On top of a stacker's lifting ram sits a crosshead that must not twist as it rises 515 mm. It carries a PTFE-lined bush, 30 mm long and 20.1 mm in bore, which needs something upright to run on. The foot stands on a 12 mm steel collar with a 9 mm hole. The upper end is steadied by a 20.5 mm hole in a 12 mm plate, whose underside is 822 mm above the collar's top. The bush travels between 230 and 775 mm above the collar. Allow 100 N sideways anywhere on the way, in dusty indoor air; 300 are needed a year.

The bush wants a smooth, bare surface, since paint would wear off and foul the lining. Ground stainless bar of 20 mm gives that as bought, doesn't rust in a warehouse, and needs only sawing, facing, a chamfer at the top, one tapped hole and a polish. The foot is faced square in the lathe: 0.1 mm out across its 20 mm would lean the top by 4 mm, and the upper hole gives only 0.25 mm each way.

Sideways, 100 N at mid-length of a bar held only at its ends gives 21 N m, or 27 MPa, and a bend of about 0.8 mm. The crosshead can follow that.

I fix one end only. The foot has an M8 thread 18 mm deep for a screw from below the collar. The top just stands in its hole, so errors in the mast's height can't squeeze or stretch the rod. At 837 mm long it ends 3 mm above the upper plate, and so stays engaged through the full 12 mm.

The top edge has a 1 mm chamfer, polished with the rest. The bush has only 0.05 mm of play each way, so a sharp edge would scrape its lining when the crosshead is lowered over the rod. Below the chamfer, the full 20 mm still reaches 2 mm above the upper plate.

CAD program (CadQuery, mm):

```python
"""Guide rod."""

import cadquery as cq

MAST_TOP = 1792
MAST_PLATE_T = 12
COLLAR_T = 12
COLLAR_Z = 958
GUIDE_D = 20
GUIDE_L = MAST_TOP + MAST_PLATE_T + 3 - COLLAR_Z - COLLAR_T  # its top floats in the mast top's bore


rod = (
    cq.Workplane("XY")
    .circle(GUIDE_D / 2)
    .extrude(GUIDE_L)
    .faces(">Z")
    .edges()
    .chamfer(1)  # leads the bush on without scraping its lining
    .faces("<Z")
    .workplane(origin=(0, 0, 0))
    .hole(8, 18)
)

result = rod
```
